This is the backbone of a suction pool cleaner: it forms the suction channel over the floor, carries the drive housing and ends in two side plates that hold the axles. Origin: floor, middle; x across, y back, z up.

- Rollers 94 mm across, axes at y ±85, z 46.5.
- Belts at x ±222 to ±235 pass below z 7 and above z 86.
- Housing pads: (±47.5, −28, 73) and (±33, 25, 87), 3.5 mm screws from below. Dowels 6 mm at (±48.8, −7, 79). Strainer discs 12 mm across lie loose in seats under the housing at (±35, −34, 73); the tray keeps them in.
- Water leaves through a 46 × 20 mm opening, y −34 to −14, z 68. A nozzle snaps into its 2 mm edge from below, and widens to 50 × 47 mm (y −35 to 12) at z 24.
- Side plates seat at x ±238.5; their 7 mm posts at y ±23.5, z 59; screws from below at x ±241.5, y ±26, z 38. The posts also carry a handle's foot, 2.5 mm thick, against the plate's inner face at x ±249.
- Hand sliders 18 mm wide, 36 mm travel, at x ±152, vary the suction. Soft flaps along the channel's lower edges close the gap to the floor.

A hose pulls up with 100 N at y 85. Chlorine, sun. 20,000 a year.

One piece has to be duct, beam and mounting, so I mould it in ASA, which stands the sun, with 2 mm walls.

The section is a roof: skirts 75.6 mm apart at z 9, eaves at z 42 and a ridge at z 56. It fits between the rollers and through the belt loops. Bulkheads at x ±216 close the channel short of the belts. A trunk rises to the water opening.

The hose pull tips the housing about the front pads: 100 × 113 / 53 = 213 N on the two rear screws. Four hollow towers, 11.6 mm across, take the screws, and two broad feet take the dowels.

At each end, ribs stiffen a bracket with two sleeves that pilot the posts, and two bosses take the plate screws. Each slider gets a 52 × 10 mm port between low guide strips. A 0.7 mm bead along each skirt gives a soft flap something to snap over.

The part in FreeCAD (millimetres):

```python
"""Tray."""

import math
import FreeCAD as App
import Part
from FreeCAD import Vector


def polar(r, angle, centre=(0, 0)):
    return centre[0] + r * math.cos(math.radians(angle)), centre[1] + r * math.sin(math.radians(angle))


SIDES = (1, -1)
WALL, THIN = 2.5, 2
DRAFT = math.tan(math.radians(0.6))
LEAD = 0.4
SCREW_PILOT, SCREW_CLEAR, SCREW_BOSS, SCREW_DEPTH = 2.8, 3.9, 7, 11.6  # thread-forming screw 3.5 x 13
OUTPUT = (-73, 113)
TURBINE_TEETH = 10
DRIVE_TEETH = 80
FINE = 0.8
LAY_TO_OUTPUT = 39
FIRST_STAGE = FINE * (TURBINE_TEETH + DRIVE_TEETH) / 2
LAY = polar(LAY_TO_OUTPUT, 0, OUTPUT)
TURBINE = polar(FIRST_STAGE, 0, LAY)
ROCKER_X = 47.3
ROCKER_THICK = 3
SPRING_X = ROCKER_X + ROCKER_THICK / 2
SPRING_Y = -7
CHAMBER_R = 36
CHAMBER_HALF = 23
INLET_Y = (TURBINE[0] - CHAMBER_R, -14)
HOOD_SCREWS = ((33, 25), (-33, 25), (12, -44))
TRAY_SCREWS = (47.5, -28, 73), (*HOOD_SCREWS[0], 87)  # on towers of the tray, wide apart against the hose's leverage
TOWER_D, DOWEL_D = 11.6, 6
DRAIN = (35, LAY[0], 73)
TRAY_END, RIDGE_Z, RIDGE_HALF, SKIRT_Z, SKIRT_HALF, EAVES_Z, EAVES_HALF = 238.5, 56, 14, 9, 37.8, 42, 33
HEM_Z = 16
HEM_BEAD = 0.7
HEM_BEAD_Z = 10.5
NOTCHES = 8
NOTCH_PITCH = 54
FLAP_END = NOTCHES * NOTCH_PITCH / 2
TRUNK_Z, TRUNK_HALF, TRUNK_Y, FOOT_Z, FOOT_HALF, FOOT_END, GUSSET_Z = 68, 28, (-37, 16), 79, 15, 69, 78
PLINTH_Z, PLINTH_HALF, PLINTH_END = 60, 11, 86
PORT_X, PORT_HALF, SLIDER_X, SLIDER_LENGTH, SLIDER_HALF, SLIDER_TRAVEL = (127, 179), 5, 152, 58, 9, 36
PLATE_PINS = [(23.5, 59), (-23.5, 59)]
PLATE_SCREW, LUG_Z = (241.5, 26), 38  # driven from below; the lugs that they draw up level the plate
PLATE_FACE = 251.5

XY = App.Placement()
XZ = App.Placement(Vector(0, 0, 0), App.Rotation(Vector(1, 0, 0), 90))  # normal -y
YZ = App.Placement(Vector(0, 0, 0), App.Rotation(Vector(1, 1, 1), 120))  # normal +x


def offset(plane, distance):
    """The plane, moved along its normal."""
    return plane * App.Placement(Vector(0, 0, distance), App.Rotation())


def on_x(x, place):
    """A plane across the rollers that looks outward."""
    return App.Placement(Vector(x, *place), YZ.Rotation)


def upward(x, y, z):
    return App.Placement(Vector(x, y, z), App.Rotation())


def downward(x, y, z):
    return App.Placement(Vector(x, y, z), App.Rotation(Vector(1, 0, 0), 180))


def figure(plane, points):
    """A closed face. A point is (u, v) or (u, v, radius of its corner)."""
    path = []
    for before, point, after in zip([points[-1], *points], points, [*points[1:], points[0]]):
        here, radius = Vector(point[0], point[1], 0), point[2] if len(point) > 2 else 0
        if not radius:
            path.append((here, None))
            continue
        a = (Vector(before[0], before[1], 0) - here).normalize()
        b = (Vector(after[0], after[1], 0) - here).normalize()
        half = a.getAngle(b) / 2
        path.append((here + a * (radius / math.tan(half)), None))
        path.append((here + b * (radius / math.tan(half)), here + (a + b).normalize() * (radius * (1 / math.sin(half) - 1))))
    edges = []
    for (p, _), (q, via) in zip(path, [*path[1:], path[0]]):
        start, finish = plane.multVec(p), plane.multVec(q)
        if via:
            edges.append(Part.Arc(start, plane.multVec(via), finish).toShape())
        else:
            edges.append(Part.makeLine(start, finish))
    return Part.Face(Part.Wire(edges))


def mirrored(points):
    """The points, then their mirror images across u = 0 in reverse."""
    return [*points, *[(-u, *rest) for u, *rest in reversed(points) if u]]


def prism(plane, points, length):
    return figure(plane, points).extrude(plane.Rotation.multVec(Vector(0, 0, length)))


def across(points, half):
    """A (y, z) outline, extruded to both sides of the middle."""
    return prism(offset(YZ, -half), points, 2 * half)


def lathe(points, at=XY):
    """A (radius, height) outline, revolved about the plane's normal."""
    return figure(at * XZ, points).revolve(at.Base, at.Rotation.multVec(Vector(0, 0, 1)), 360)


def post(at, d, length, draft=DRAFT):
    """A round boss that stands on the plane and is d across at its tip."""
    return lathe([(0, 0), (d / 2 + draft * length, 0), (d / 2, length), (0, length)], at)


def hole(at, d, depth, draft=0, lead=LEAD):
    """A core for a hole into the plane's face, d across at its mouth, with a lead-in."""
    mouth = [(d / 2 + lead, 0), (d / 2, -lead)] if lead else [(d / 2, 0)]
    return lathe([(0, 0), *mouth, (d / 2 - draft * depth, -depth), (0, -depth)], at)


def pilot(at, d=SCREW_PILOT, depth=SCREW_DEPTH):
    """A drafted hole for a thread-forming screw, d across where the thread grips."""
    return hole(at, d + DRAFT * min(depth, SCREW_DEPTH), depth, DRAFT)


def slab(us, vs, base, tip, r=0, draft=DRAFT, at=XY):
    """A block of these sizes at height base that narrows by its draft toward height tip."""
    ends = []
    for height, t in ((base, 0), (tip, draft * abs(tip - base))):
        (u0, u1), (v0, v1), radius = sorted(us), sorted(vs), r and r - t
        ends.append(figure(offset(at, height),
                           [(u0 + t, v0 + t, radius), (u1 - t, v0 + t, radius),
                            (u1 - t, v1 - t, radius), (u0 + t, v1 - t, radius)]).OuterWire)
    return Part.makeLoft(ends, True, True)


def rib(us, vs, tip, base, r=0, at=XY):
    """A drafted rib of these sizes at its tip."""
    return slab(us, vs, tip, base, r, -DRAFT, at)


def about(middle, half):
    return middle - half, middle + half


def tray_body(t):
    """The suction channel with its trunk, the housing's two feet and its four towers, t inside their skin."""
    low = SKIRT_Z - t
    channel = across(mirrored([(SKIRT_HALF - t, low), (SKIRT_HALF - 0.1 - t, HEM_Z), (EAVES_HALF - t, EAVES_Z - t / 2, 6 - t),
                               (RIDGE_HALF - t / 3, RIDGE_Z - t, 5 - t)]), TRAY_END)
    if t:
        channel = channel.common(prism(offset(XZ, -60), mirrored([(TRAY_END, low), (TRAY_END, LUG_Z), (TRAY_END - t, LUG_Z),
                                                                  (TRAY_END - t - 0.2, RIDGE_Z)]), 120))
    parts = [rib(about(0, TRUNK_HALF - t), (TRUNK_Y[0] + t, TRUNK_Y[1] - t), TRUNK_Z - t, low, 3 - t)]
    for side in SIDES:
        foot = rib((side * (TRUNK_HALF - 1 + t), side * (FOOT_END - t)), about(0, FOOT_HALF - t), FOOT_Z - t, EAVES_Z, 3 - t)
        parts.append(foot.cut(prism(offset(XZ, -30), [(side * (54 - t / 4), FOOT_Z - t), (side * 80, FOOT_Z - t),
                                                      (side * (80 - t / 4), FOOT_Z - 13 - t)], 60)))
        parts.append(rib((side * (FOOT_END - 8), side * (PLINTH_END - t)), about(0, PLINTH_HALF - t), PLINTH_Z - t, EAVES_Z + 8, 3 - t))
        for x, y, top in TRAY_SCREWS:
            parts.append(post(upward(side * x, y, HEM_Z + 4), TOWER_D - 2 * t, top - t * WALL / THIN - HEM_Z - 4))
    for shape in parts:
        channel = channel.fuse(shape)
    return channel.removeSplitter()


end = PLATE_FACE - 2 * WALL - 0.5
middle = tray_body(1)  # halfway into the walls
body = tray_body(0).cut(tray_body(THIN))
body = body.cut(slab(about(0, CHAMBER_HALF), (INLET_Y[0], INLET_Y[1] + 0.2), TRUNK_Z, TRUNK_Z - 3, 0, 0))

# Details of the half at +x, mirrored below
added, removed = [], []
for y in (-12, -7, 7, 12):  # beads down the foot's slope
    added.append(prism(offset(XZ, -y - 0.9), [(54.5, FOOT_Z - 1), (56, FOOT_Z + 0.8, 1), (FOOT_END - 0.6, FOOT_Z - 5.5, 1),
                                              (FOOT_END - 0.5, FOOT_Z - 8.5)], 1.8))
for side in SIDES:  # the bead that a skirt flap snaps over
    body = body.fuse(slab(about(0, FLAP_END), (side * (SKIRT_HALF - 1), side * (SKIRT_HALF + HEM_BEAD)), SKIRT_Z, HEM_BEAD_Z, 0, 0))
# the bulkhead shuts the channel short of the belt, and keeps the flaps from it
added.append(rib((FLAP_END - 1.3, FLAP_END), about(0, SKIRT_HALF), SKIRT_Z, RIDGE_Z).common(middle))
for x, y, top in TRAY_SCREWS:
    removed.append(hole(upward(x, y, top), SCREW_CLEAR, WALL))
removed.append(hole(upward(SPRING_X, SPRING_Y, FOOT_Z), DOWEL_D + 0.2, THIN))
# a web from the trunk to the front tower keeps the strainer in its seat
x, y, _ = TRAY_SCREWS[0]
added.append(rib((TRUNK_HALF - 1, x - 3), about(y - 2, 0.6), DRAIN[2] - 0.1, EAVES_Z - 4).cut(middle))
# end bracket
bracket = rib((TRAY_END - THIN, TRAY_END + 5), about(0, EAVES_HALF - 1), GUSSET_Z, EAVES_Z - 2)
for y in (-31, -16, -6, 6, 16, 31):
    bracket = bracket.fuse(rib((185, TRAY_END), about(y, 0.6), GUSSET_Z, EAVES_Z - 2))
bracket = bracket.fuse(rib(about(228, 0.6), about(0, 16), GUSSET_Z, EAVES_Z)).removeSplitter()
bracket = bracket.common(prism(offset(XZ, -50), [(TRAY_END, 30), (TRAY_END, GUSSET_Z), (227, GUSSET_Z), (194, 46), (194, 30)], 100))
added.append(bracket.cut(middle))
for place in PLATE_PINS:  # sleeves that pilot the side plate and hold the handle's foot against it
    added.append(post(on_x(TRAY_END, place), SCREW_BOSS + 3.6, end - TRAY_END))
    removed.append(hole(on_x(end, place), SCREW_BOSS + 0.35, end - TRAY_END, DRAFT))
for side in SIDES:  # bosses for the side plate's screws
    x, y = PLATE_SCREW
    added.append(slab(about(side * y, SCREW_BOSS / 2), (LUG_Z, LUG_Z + SCREW_DEPTH + THIN), TRAY_END - 1, x + SCREW_BOSS / 2, at=YZ))
    removed.append(pilot(downward(x, side * y, LUG_Z)))
# Relief port with the slider's guides
removed.append(slab(PORT_X, about(0, PORT_HALF), RIDGE_Z, RIDGE_Z - THIN, 0, 0))
first, last = SLIDER_X - SLIDER_LENGTH / 2 - SLIDER_TRAVEL, SLIDER_X + SLIDER_LENGTH / 2
for side in SIDES:
    added.append(slab((first, last), (side * (SLIDER_HALF + 0.2), side * (SLIDER_HALF + 1.6)), RIDGE_Z - 1, RIDGE_Z + 1.2))
added.append(lathe([(0, -1), (1.9, -1), (1.7, 3.5, 1.4), (0, 3.5)], upward(last + 3, 0, RIDGE_Z)))

for shape in added:
    body = body.fuse(shape).fuse(shape.mirror(Vector(0, 0, 0), Vector(1, 0, 0)))
body = body.removeSplitter()
for shape in removed:
    body = body.cut(shape).cut(shape.mirror(Vector(0, 0, 0), Vector(1, 0, 0)))

result = body.removeSplitter()
Part.show(result)
```
